People who pass a wall-mounted resistor must be warned by a yellow triangle on the front of its steel cover, which can reach about 110 C. Measured from the cover's lower edge and centre line, the front has a 3.3 mm hole at height 35.5 for a 3.2 mm rivet, vents from height 60.2 upwards that begin 8.3 to each side, and a middle column of vents from height 65.3; none may be covered. The front is 105 wide, and 2,000 signs are needed a year.

At 110 C a glued label may lift, so this is a metal plate held by the rivet: 0.5 mm aluminium, laser cut, deburred and painted yellow.

The triangle is 50.5 mm wide with 3 mm corner radii, so no sharp point stands out from the cover. Its tip reaches height 62.7, between the outer vent columns and below the middle one, and covers no vent.

The 3.3 mm hole lies 1.5 mm above the centre of gravity, so the sign's own weight tends to keep it upright. Only the rivet's grip stops it from turning if knocked. The warning symbol is not part of this plate yet and must still be printed.

CAD program (build123d, mm):

```python
"""Sign, drawn about the triangle's centre, which lies SIGN_Z above the cover's lower edge; Y points up, and the back lies on Z = 0."""

from math import cos, radians
from build123d import *

SIGN_W, SIGN_R, SIGN_T, SIGN_Z = 50.5, 3, 0.5, 34
RIVET_Z = 35.5
RIVET_HOLE = 3.3

with BuildPart() as sign:
    with BuildSketch():
        RegularPolygon((SIGN_W / 2 - SIGN_R) / cos(radians(30)), 3, rotation=90)
        offset(amount=SIGN_R)
        with Locations((0, RIVET_Z - SIGN_Z)):
            Circle(RIVET_HOLE / 2, mode=Mode.SUBTRACT)
    extrude(amount=SIGN_T)

result = sign.part
```
